Each of a drone's four motors sits at the end of an arm, 190.9 mm from the drone's vertical axis. Along the arm from that axis, the frame grips it between 32 and 55 mm and the motor's mount between 150.9 and 170.9 mm, both in round seats of 12 mm bore; a 3 mm pin stands up in each seat, at 35.9 and 166.9 mm, to set the motor upright and at its reach. In the worst landing a foot 206 mm out pushes up with 88 N, rougher falls will happen, a damaged arm must draw straight outward once the clamps are slack, and the yearly need is 120.

The seats call for something round and 12 mm across, and mass far from the axis is unwelcome, so it is a drawn tube, sawn to length, notched and anodised.

Bending is worst where the frame's clamp ends, 151 mm from the foot: 88 x 151 = 13.3 N m. A 1.5 mm wall gives a section modulus of 116 mm³ and a stress of 115 MPa. In 7075, which yields near 500 MPa, that leaves a factor of four for rougher falls, and the wall is thick enough to be clamped without a plug inside.

The tube is 139 mm long and fills both seats. A notch 3.05 mm wide in the underside of each end fits over the pin with 0.05 mm of play. The notches are open at the tube's ends, so the arm slides off the frame's pin when it is drawn outward. Both ends are alike, and it can't be fitted the wrong way round.

CAD program (build123d, mm):

```python
"""Arm. It runs along z from its end at z = 0; the notched underside faces -y."""

from build123d import *

TUBE_D, TUBE_WALL, ARM_L = 12, 1.5, 139
KEY_W = 3.05
KEY_AT = 4


def tube(outside, bore, length):
    with BuildPart() as part:
        with BuildSketch():
            Circle(outside / 2)
            Circle(bore / 2, mode=Mode.SUBTRACT)
        extrude(amount=length)
    return part.part


outside = TUBE_D
wall = TUBE_WALL
length = ARM_L

stock = tube(outside, outside - 2 * wall, length)
with BuildPart() as part:
    add(stock)
    with BuildSketch(Plane.XZ):
        with Locations((0, 0), (0, length)):
            SlotCenterToCenter(2 * KEY_AT, KEY_W, rotation=90)
    extrude(amount=outside, mode=Mode.SUBTRACT)

result = part.part
```
